This is the spacer that passes the clamping force along a fixed wheel axle on an underwater crawler. It sits on a 19.98 mm journal, between the inner ring of a 6204 bearing and a seal collar. Taking the bearing's outer face as zero, the collar's inner face lies at 21 mm. That face has a recess, 22.4 in diameter and 2 deep, which holds an O-ring on the axle; the spacer has to close it. The bearing's inner ring is about 28.6 across its face. A face seal with a 38 mm bore turns around the spacer, in oil. The axle screw clamps with up to 20 kN. If a seal fails, water gets in. Sixteen go into each machine, 960 a year.

Length and bore come from the neighbours: 21 long, 20 bore. The outside is my choice. At 28 it stays on the bearing's inner ring, covers the 22.4 recess so that the O-ring can't creep out, and leaves 5 mm to the turning seal.

The weakest contact is the collar's end. Between the recess and the 0.3 chamfer lie 196 mm², so 20 kN gives 102 MPa, about half the yield of 304 stainless. The stainless also keeps the sleeve from rusting onto the axle if water enters.

It is turned and bored from bar, parted off and faced. The two faces must be parallel, or the clamp would tilt the bearing ring. All edges have the same 0.3 chamfer, so it fits either way round.

The part in CadQuery (millimetres):

```python
"""Seal sleeve."""

import cadquery as cq

SEAL_POCKET = (54, 9)
SEAL_GAP = 2
ROLLER_W = 112
WHEEL_BEARING = (20, 47, 14)  # 6204, in oil
WHEEL_SEAT = 32
COLLAR_AT = ROLLER_W / 2 + SEAL_GAP
SLEEVE_AT, SLEEVE_D = WHEEL_SEAT + WHEEL_BEARING[2], 28
SLEEVE_L = COLLAR_AT + SEAL_POCKET[1] - SLEEVE_AT

sleeve = (
    cq.Workplane("XY")
    .circle(SLEEVE_D / 2)
    .circle(WHEEL_BEARING[0] / 2)
    .extrude(SLEEVE_L)
    .faces("<Z or >Z")
    .edges()
    .chamfer(0.3)
)

result = sleeve
```
